Each track motor of the mower sits at the front, where stumps and branches reach it. Design its protection. Measure from the motor axis, with x forward, and along the axis from the mounting flange.

The motor is 112 mm across and 225 mm long. Air enters at its inner end and the cable leaves toward the rear. Two cross tubes pass behind it, centred at x = -90. The upper one's top face is 63 mm above the axis, and the lower one's underside 63 mm below. Both carry M5 threaded inserts at 49 and 189 mm from the flange. A mounting plate closes the outer end.

The cover's edge is 76 mm above the axis. Assume 1,300 N from ahead, spread over the width. The motor must come out for service. We need 300 a year.

Protection is needed in front, above and below, while air and cable need the inner end and the rear open. One sheet bent round the motor does this. I use 2 mm DC01, laser-cut and given four 45° bends with a 3 mm inside radius.

Its flat legs slide over the two tubes, with 126 mm between their inner faces. Two 5.5 mm holes in each leg meet the inserts, so four screws free the guard.

The front's inner face lies 64 mm ahead of the axis, 8 mm from the motor. The 238 mm length covers the motor and 13 mm beyond its air inlet.

The front face is 82 mm high from corner to corner. The bends at its edges turn with the thin sheet behind them, so I count them as free. With 1,300 N at mid-height, the moment is 1,300 × 82 / 4 = 27 N m, or 168 MPa over the full width. DC01 may yield from 140 MPa, so the face can keep a slight bow, but it folds only at 238 × 2² / 4 × 140 = 33 N m. A sharp stump loads less width and may dent it.

The part in OpenSCAD (millimetres):

```openscad
// Guard. Its origin lies on the motor's axis at the guard's mid-length, 119 mm from the mounting flange; x runs forward and z up.

$fn = 96;
eps = 0.01;

SIDES = [-1, 1];
CLEAR_5 = 5.5;  // clearance hole
SPROCKET = [800, 220];
TUBE = 30;
SLIDE = 25;
RAIL_Y = 365;
RAIL_Z = 243;
RAIL_X = [-20, 725];
RAIL_OUT = RAIL_Y + TUBE / 2;
RAIL_TOP = RAIL_Z + TUBE / 2;
NOSE_X = RAIL_X[1] - TUBE / 2;
MOTOR_Y = RAIL_OUT + TUBE;
NOSE_TOP = RAIL_TOP + SLIDE;
GUARD_T = 2;
GUARD_R = 3;
GUARD_L = 238;
GUARD_REAR = NOSE_X - TUBE / 2 - SPROCKET[0];  // from the motor's axis
GUARD_FRONT = 66;
GUARD_HALF = NOSE_TOP - SPROCKET[1] + GUARD_T;
GUARD_CHAMFER = 24;
GUARD_SCREW_Y = [for (k = SIDES) MOTOR_Y - GUARD_L / 2 + k * 70];

// The line round a gearmotor, from the top rear to the bottom rear.
function guard_outline(rear) = [
    [rear, GUARD_HALF],
    [GUARD_FRONT - GUARD_CHAMFER, GUARD_HALF],
    [GUARD_FRONT, GUARD_HALF - GUARD_CHAMFER],
    [GUARD_FRONT, GUARD_CHAMFER - GUARD_HALF],
    [GUARD_FRONT - GUARD_CHAMFER, -GUARD_HALF],
    [rear, -GUARD_HALF]
];

// The corners of this core are the centres of the bends.
module bend_core() {
    offset(delta = -(GUARD_R + GUARD_T))
        polygon(guard_outline(GUARD_REAR - 2 * (GUARD_R + GUARD_T)));
}

module guard_profile() {
    intersection() {
        difference() {
            offset(r = GUARD_R + GUARD_T) bend_core();
            offset(r = GUARD_R) bend_core();
        }
        // the open rear
        translate([GUARD_REAR, -GUARD_HALF - 1])
            square([GUARD_FRONT - GUARD_REAR + 1, 2 * GUARD_HALF + 2]);
    }
}

module guard() {
    difference() {
        rotate([90, 0, 0])
            linear_extrude(height = GUARD_L, center = true)
                guard_profile();
        for (y = GUARD_SCREW_Y)
            translate([NOSE_X - SPROCKET[0], y - MOTOR_Y + GUARD_L / 2, 0])
                cylinder(h = 3 * GUARD_HALF, d = CLEAR_5, center = true);
    }
}

guard();
```
